A hand shut-off valve for damp, sometimes poisonous gas needs 5,000 pressure bodies a year, for vacuum to 69 bar at up to 80 °C, 90 bar proof and a Cv of at least 0.3. From the crossing of port and stem axes, two gland tubes, 8.9 mm outside with 4.6 mm bores, end 11.1 mm out each side and must never leak, and end nuts slide back on them to the body; a plastic tip, 9.5 mm across, shuts with its 118° cone's apex 4.1 mm down and lifts 1.6 mm on 13.4 mm guide lands. An 18.6 by 16.2 mm gasket lies 14.3 mm up under an 18.9 mm ring, clamped at up to 27 kN by an M23 x 1 nut whose foot is 8.3 mm up; the bonnet flange, 16.8 mm up, must not touch the body, and the base may reach 21.7 mm down.

Ports that must never leak are best welded, so the body is 316L, whose low carbon suits welding. It is milled and turned from flat bar, with guide bore, seat and gasket face cut in one chucking to keep them true. Each gland enters a 9 mm socket, 2 mm deep, whose lip, 0.4 mm thick at its edge, melts into the weld with little heat.

The orifice is 4.5 mm (0.177 in): Cv = 29.9 × 0.177² / √7 = 0.35, with an assumed loss coefficient of 7. The inlet falls at 40° to a well beneath it. Starting 0.7 mm below the port axis leaves 1.05 mm of wall to the chamber; starting on the axis would leave 0.5 mm. The outlet rises at 15°, so it cuts the seat cone 0.7 mm outside the tip's edge.

The neck stops 0.5 mm below the bonnet flange, so all the clamp force goes through the gasket. An engraved arrow shows the flow.

The model, in build123d:

```python
"""Body. The origin is on the stem axis at the base, 14.5 mm below the crossing of port and stem axes; Z points up to the bonnet, X from inlet to outlet."""

from math import cos, radians, sin, tan
from build123d import *

NECK_D = 23
FINE_RELIEF = 1.6
CONE = 118  # drill points, seat and tip
POINT = 1 / tan(radians(CONE / 2))
BREAK = 0.3  # broken edges
BLOCK, BLOCK_H, BLOCK_CHAMFER = 25, 21, 0.4
PORT_Z, WELD_D, WELD_L, WELD_R = 14.5, 9.8, 0.6, 0.5  # the collars that melt into the glands' welds
SOCKET_D, SOCKET_DEPTH = 9, 2
NECK_TOP, NECK_CHAMFER, NECK_RELIEF_D = 30.8, 0.7, 21.6
RECESS_D, RECESS_DEPTH = 19, 2  # takes gasket and weld ring
GUIDE_D, SEAT_APEX, ORIFICE = 13.5, 10.4, 4.5  # the whole floor of the bore is the seat's cone
INLET_SLANT, INLET_DROP, OUTLET_SLANT, OUTLET_L = 40, 0.7, 15, 6.5  # drilled from the sockets' floors
WELD_X = BLOCK / 2 + WELD_L
SOCKET_X = WELD_X - SOCKET_DEPTH
FLOOR_Z = SEAT_APEX + GUIDE_D / 2 * POINT
WELL_Z = PORT_Z - INLET_DROP - SOCKET_X * tan(radians(INLET_SLANT))  # where the inlet meets the orifice
DRILLINGS = [  # start, direction, depth
    ((-SOCKET_X, 0, PORT_Z - INLET_DROP), (cos(radians(INLET_SLANT)), 0, -sin(radians(INLET_SLANT))), SOCKET_X / cos(radians(INLET_SLANT))),
    ((SOCKET_X, 0, PORT_Z), (-cos(radians(OUTLET_SLANT)), 0, sin(radians(OUTLET_SLANT))), OUTLET_L)]
ARROW_Z, ARROW_L, ARROW_SHAFT, ARROW_HEAD_L, ARROW_HEAD_W = 13.5, 11.5, 2, 2.2, 3.8
ARROW_LINE, ARROW_DEPTH = 0.32, 0.15
GASKET_Z = NECK_TOP - RECESS_DEPTH
UP = (Align.CENTER, Align.CENTER, Align.MIN)


def half(*steps):
    """Half section of a round piece, from (diameter, height) corners."""
    return Polygon(*[(d / 2, z) for d, z in steps], align=None)


def corners_at(sketch, *steps):
    """The vertices of a half section at these (diameter, height) corners."""
    return [sketch.vertices().sort_by_distance((d / 2, z, 0))[0] for d, z in steps]


def arrow_outline():
    tail, neck = -ARROW_L / 2, ARROW_L / 2 - ARROW_HEAD_L
    side = [(tail, ARROW_SHAFT / 2), (neck, ARROW_SHAFT / 2), (neck, ARROW_HEAD_W / 2)]
    return [*side, (ARROW_L / 2, 0), *[(x, -y) for x, y in reversed(side)]]


with BuildPart() as body:
    Box(BLOCK, BLOCK, BLOCK_H, align=UP)
    chamfer(body.edges().filter_by(Axis.Z), BLOCK_CHAMFER)
    chamfer(body.edges().group_by(Axis.Z)[0], BLOCK_CHAMFER)
    with Locations((0, 0, PORT_Z)):  # weld collars
        Cylinder(WELD_D / 2, 2 * WELD_X, rotation=(0, 90, 0))
    fillet(body.edges().filter_by(GeomType.CIRCLE).filter_by_position(Axis.X, -BLOCK / 2 - WELD_R, BLOCK / 2 + WELD_R), WELD_R)
    with Locations(*[Plane((side * WELD_X, 0, PORT_Z), z_dir=(side, 0, 0)) for side in (-1, 1)]):  # sockets for the glands
        Hole(SOCKET_D / 2, SOCKET_DEPTH)
    with BuildSketch(Plane.XZ) as neck:  # threaded neck with its relief
        half((0, BLOCK_H), (NECK_RELIEF_D, BLOCK_H), (NECK_RELIEF_D, BLOCK_H + FINE_RELIEF), (NECK_D, BLOCK_H + FINE_RELIEF), (NECK_D, NECK_TOP), (0, NECK_TOP))
        chamfer(corners_at(neck, (NECK_D, NECK_TOP)), NECK_CHAMFER)
    revolve(axis=Axis.Z)
    with BuildSketch(Plane.XZ) as bore:  # gasket recess, guide bore with its lead-in, seat and orifice
        half((0, NECK_TOP), (RECESS_D, NECK_TOP), (RECESS_D, GASKET_Z), (GUIDE_D, GASKET_Z), (GUIDE_D, FLOOR_Z),
             (ORIFICE, SEAT_APEX + ORIFICE / 2 * POINT), (ORIFICE, WELL_Z), (0, WELL_Z - ORIFICE / 2 * POINT))
        chamfer(corners_at(bore, (GUIDE_D, GASKET_Z)), BREAK)
    revolve(axis=Axis.Z, mode=Mode.SUBTRACT)
    for start, way, depth in DRILLINGS:  # inlet, outlet
        drilling = Axis(start, way)
        with BuildSketch(Plane(drilling.position, x_dir=(0, 1, 0), z_dir=Vector(0, 1, 0).cross(drilling.direction))):
            half((0, -ORIFICE), (ORIFICE, -ORIFICE), (ORIFICE, depth), (0, depth + ORIFICE / 2 * POINT))
        revolve(axis=drilling, mode=Mode.SUBTRACT)
    with BuildSketch(Plane((0, -BLOCK / 2, ARROW_Z), x_dir=(1, 0, 0), z_dir=(0, -1, 0))):  # flow arrow, engraved as a vee
        arrow = Polygon(*arrow_outline(), align=None, mode=Mode.PRIVATE)
        offset(arrow, ARROW_LINE / 2, kind=Kind.INTERSECTION, mode=Mode.ADD)
        offset(arrow, -ARROW_LINE / 2, kind=Kind.INTERSECTION, mode=Mode.SUBTRACT)
    extrude(amount=-ARROW_DEPTH, taper=45, mode=Mode.SUBTRACT)

result = body.part
```
